- White cover over a mobile robot's electronics. It drops over the frame from above and carries itself, the screen unit, the speakers and other light fittings.
- Datum: middle of the floor plate's top; x right, y rearward. The plate is 640 mm long and 514 mm wide, crowned to 528.
- Sills inside each flank take 3 mm screws at y ±140, 9 mm up.
- Frame deck: x ±180, y −150 to 210, top 443 mm up. A notch in its front edge, x ±45 and back to y −105, lets the cables up. The arm's Ø164 foot rises from it at y 90.
- Front, leaning back 12°, heights up the slope: screen bezel 345.4 × 231.4 at 217; camera Ø59 at 52, speaker openings Ø60 beside it at x ±107; sensor Ø14 at 352, window 35 × 15 at 398.
- Cables leave the top at y −150 through a grommet for a 30 mm hole.
- Hands need access from both sides. Covers screw to M3 inserts (4 mm hole) at (up, y): (27, −282), (385, −194), (365, 246), (27, 294).
- 20 a year.

Twenty large, lightly loaded covers a year suit vacuum forming: one simple form, 3 mm ABS walls, then routing, drilling and paint. The deep draw stretches the sheet to 3.4 times its area, so it must start about 10 mm thick; a 3 mm sheet would leave walls of 0.9 mm, too thin for the inserts and countersinks.

The form must release, so every wall leans inward: 12° at the front, 8° at the rear and 5.5° at the sides. The sides are crowned by 7 mm to follow the floor plate, which also stiffens them. The long top edges are rounded to 85 mm at the front and 70 mm at the rear.

The top is 451 mm above the floor plate, so its underside clears the deck by 5 mm. A 170 mm hole leaves 3 mm all round the arm's foot. The lower edge stops 0.6 mm above the plate, so the screws into the sills carry the shell.

Each flank has a large window. A 19 mm strip stays below it for the sill screws, and wider borders at front and rear take the cover's inserts. The speakers sit behind seven 3 mm slots each, too narrow for a finger.

The model, in FreeCAD:

```python
"""Cabinet shell. z = 0 lies on the ground, 405 mm below the floor plate's top."""

import math
import FreeCAD as App
import Part
from FreeCAD import Vector

CLEAR = {2.5: 2.9, 3: 3.4, 4: 4.5, 5: 5.5, 6: 6.6, 8: 9.0}
COUNTERSINK = {3: 6.8, 4: 9.0, 5: 11.3, 6: 13.5, 8: 18.0}
ARM_Y = 90
FLOOR_TOP = 405
CABINET_TOP = 856
CABINET_X, CABINET_Y, CABINET_BULGE = 257, 320, 7  # half sizes at the foot, and the crown of each side
FRONT_LEAN, REAR_LEAN, SIDE_LEAN = 12, 8, 5.5
FRONT_ROUND, REAR_ROUND, EDGE_ROUND, SHELL_WALL, SHELL_GAP = 85, 70, 10, 3, 0.6
WINDOW_FRONT, WINDOW_MARGIN, WINDOW_SILL = 58, 30, 20
DOOR_SCREWS, INSERT = [(27, -282), (385, -194), (365, 246), (27, 294)], (4, 3)  # round each window: up the slope, y; an insert's hole and length
TOP_SEAM = (1, 0.5)  # across the top at the leads' hole: width, depth
SCREEN_UP = 217
BEZEL = (346, 232)
CAMERA_UP, CAMERA_D, GRILLE_X, GRILLE_D, GRILLE_PITCH, GRILLE_SLOT = 52, 60, 107, 60, 9, 3
EYE_UP, EYE_D, RANGER_UP, RANGER_OPEN = 352, 15, 398, (36, 16)
FOOT_HOLE, LEAD_HOLE, LEAD_HOLE_Y = 170, 30, -150
SILL_HIGH = 16
SILL_SCREWS = 140


def sin(degrees):
    return math.sin(math.radians(degrees))


def cos(degrees):
    return math.cos(math.radians(degrees))


def tan(degrees):
    return math.tan(math.radians(degrees))


def both(value):
    return (-value, value)


def rounded(points, radii):
    """A flat polygon, each corner rounded by its own radius (0: sharp)."""
    corners = []
    for i, (p, r) in enumerate(zip(points, radii)):
        a = (points[i - 1] - p).normalize()
        b = (points[(i + 1) % len(points)] - p).normalize()
        half = math.degrees(a.getAngle(b)) / 2
        middle = p + (a + b).normalize() * (r / sin(half) - r)
        corners.append((p + a * (r / tan(half)), middle, p + b * (r / tan(half))))
    edges = []
    for i, (start, middle, end) in enumerate(corners):
        if radii[i]:
            edges.append(Part.Arc(start, middle, end).toShape())
        edges.append(Part.LineSegment(end, corners[(i + 1) % len(corners)][0]).toShape())
    return Part.Face(Part.Wire(edges))


def sunk(d, thick):
    """A cutter for a countersunk screw whose head ends at z = 0."""
    r, head = CLEAR[d] / 2, COUNTERSINK[d] / 2
    deep = head - r
    mouth = Part.makeCylinder(head, 1)
    cone = Part.makeCone(r, head, deep, Vector(0, 0, -deep))
    shank = Part.makeCylinder(r, thick - deep, Vector(0, 0, -thick))
    return mouth.multiFuse([cone, shank])


FRONT = App.Placement(Vector(0, -CABINET_Y, FLOOR_TOP), App.Rotation(Vector(1, 0, 0), 90 - FRONT_LEAN))  # y runs up the slope, z looks out


def cabinet_side_view(inset, low, back=0, foot_round=0):
    """The cabinet's outline from the side, moved in by inset and its front further by back, down to the height low; extruded across the cabinet."""
    front = lambda z: back - CABINET_Y + (z - FLOOR_TOP) * tan(FRONT_LEAN) + inset / cos(FRONT_LEAN)
    rear = lambda z: CABINET_Y - (z - FLOOR_TOP) * tan(REAR_LEAN) - inset / cos(REAR_LEAN)
    top = CABINET_TOP - inset
    x = CABINET_X + 40
    points = [Vector(-x, y, z) for y, z in ((front(low), low), (rear(low), low), (rear(top), top), (front(top), top))]
    view = rounded(points, [foot_round, foot_round, REAR_ROUND - inset, FRONT_ROUND - inset])
    return view.extrude(Vector(2 * x, 0, 0))


CROWN = (CABINET_Y**2 + CABINET_BULGE**2) / (2 * CABINET_BULGE)


def cabinet_body(inset=0.0, low=FLOOR_TOP):
    body = cabinet_side_view(inset, low)
    for side in both(1):
        flank = App.Placement(
            Vector(side * (CABINET_X + CABINET_BULGE), 0, FLOOR_TOP),
            App.Rotation(Vector(0, 1, 0), -side * SIDE_LEAN) * App.Rotation(Vector(0, 0, 1), 90),
        )
        round_side = Part.makeCylinder(CROWN - inset, 1400, Vector(0, side * CROWN, -700))
        body = body.common(round_side.transformed(flank.toMatrix()))
    edges = [e for e in body.Edges if abs(e.CenterOfMass.x) > CABINET_X / 2 and e.CenterOfMass.z > low + 1]
    return body.makeFillet(EDGE_ROUND - inset, edges)


def grille_slots():
    """(x, up, length) of each slot."""
    rows = [k * GRILLE_PITCH for k in range(-3, 4)]
    return [(x, CAMERA_UP + up, round(math.sqrt(GRILLE_D**2 - 4 * up**2))) for x in both(GRILLE_X) for up in rows]


def rounded_rectangle(up, size, r, z):
    x, y = size[0] / 2, size[1] / 2
    return rounded([Vector(-x, up - y, z), Vector(x, up - y, z), Vector(x, up + y, z), Vector(-x, up + y, z)], [r] * 4)


def slot(x, up, long, wide, z):
    r = wide / 2
    a, b = x - long / 2 + r, x + long / 2 - r
    return Part.Face(Part.Wire([
        Part.LineSegment(Vector(a, up - r, z), Vector(b, up - r, z)).toShape(),
        Part.Arc(Vector(b, up - r, z), Vector(b + r, up, z), Vector(b, up + r, z)).toShape(),
        Part.LineSegment(Vector(b, up + r, z), Vector(a, up + r, z)).toShape(),
        Part.Arc(Vector(a, up + r, z), Vector(a - r, up, z), Vector(a, up - r, z)).toShape(),
    ]))


def front_openings(deep):
    """Cutters that reach deep to each side of the front."""
    faces = [rounded_rectangle(SCREEN_UP, BEZEL, 8, -deep), rounded_rectangle(RANGER_UP, RANGER_OPEN, 2, -deep)]
    faces += [slot(x, up, long, GRILLE_SLOT, -deep) for x, up, long in grille_slots()]
    openings = [face.extrude(Vector(0, 0, 2 * deep)) for face in faces]
    openings.append(Part.makeCylinder(EYE_D / 2, 2 * deep, Vector(0, EYE_UP, -deep)))
    openings.append(Part.makeCylinder(CAMERA_D / 2, 2 * deep, Vector(0, CAMERA_UP, -deep)))
    return [o.transformed(FRONT.toMatrix()) for o in openings]


def sill_screw_places(side=1):
    """On the outside of the shell, with z looking out."""
    z = SILL_HIGH / 2 + 1
    x = CABINET_X + CABINET_BULGE * (1 - (SILL_SCREWS / CABINET_Y) ** 2) - z * tan(SIDE_LEAN)
    out = App.Rotation(Vector(0, 0, 1), Vector(side * cos(SIDE_LEAN), 0, sin(SIDE_LEAN)))
    return [App.Placement(Vector(side * (x - 0.1), y, FLOOR_TOP + z), out) for y in both(SILL_SCREWS)]


def side_place(side):
    """The middle of a side's foot: x runs up the slope and z looks out."""
    up = Vector(-side * sin(SIDE_LEAN), 0, cos(SIDE_LEAN))
    out = Vector(side * cos(SIDE_LEAN), 0, sin(SIDE_LEAN))
    return App.Placement(Vector(side * (CABINET_X + CABINET_BULGE), 0, FLOOR_TOP), App.Rotation(up, out.cross(up), out, "ZXY"))


def round_crown(up, along):
    """On a side's curved face, with z looking out."""
    turn = App.Rotation(Vector(1, 0, 0), -math.degrees(along / CROWN))
    return App.Placement(Vector(up, 0, -CROWN), turn) * App.Placement(Vector(0, 0, CROWN), App.Rotation())


def door_screw_places(side):
    return [side_place(side) * round_crown(up, -side * y) for up, y in DOOR_SCREWS]


def shell_holes():
    sill_hole = sunk(3, 5)
    door_hole = Part.makeCylinder(INSERT[0] / 2, 5, Vector(0, 0, 0.1 - 5))
    return [cutter.transformed(seat.toMatrix()) for side in both(1)
            for seats, cutter in ((sill_screw_places(side), sill_hole), (door_screw_places(side), door_hole))
            for seat in seats]


shell = cabinet_body(0, FLOOR_TOP + SHELL_GAP)
shell = shell.cut(cabinet_body(SHELL_WALL, FLOOR_TOP - 10))
side_window = cabinet_side_view(WINDOW_MARGIN, FLOOR_TOP + WINDOW_SILL, WINDOW_FRONT - WINDOW_MARGIN, 10)
shell = shell.cut(side_window)
shell = shell.cut(front_openings(12))
shell = shell.cut(Part.makeCylinder(FOOT_HOLE / 2, 11, Vector(0, ARM_Y, CABINET_TOP - 10)))
shell = shell.cut(Part.makeCylinder(LEAD_HOLE / 2, 16, Vector(0, LEAD_HOLE_Y, CABINET_TOP - 15)))
shell = shell.cut(Part.makeBox(2 * CABINET_X, TOP_SEAM[0], TOP_SEAM[1] + 1,
                               Vector(-CABINET_X, LEAD_HOLE_Y - TOP_SEAM[0] / 2, CABINET_TOP - TOP_SEAM[1])))
shell = shell.cut(shell_holes())

result = shell
Part.show(result)
```
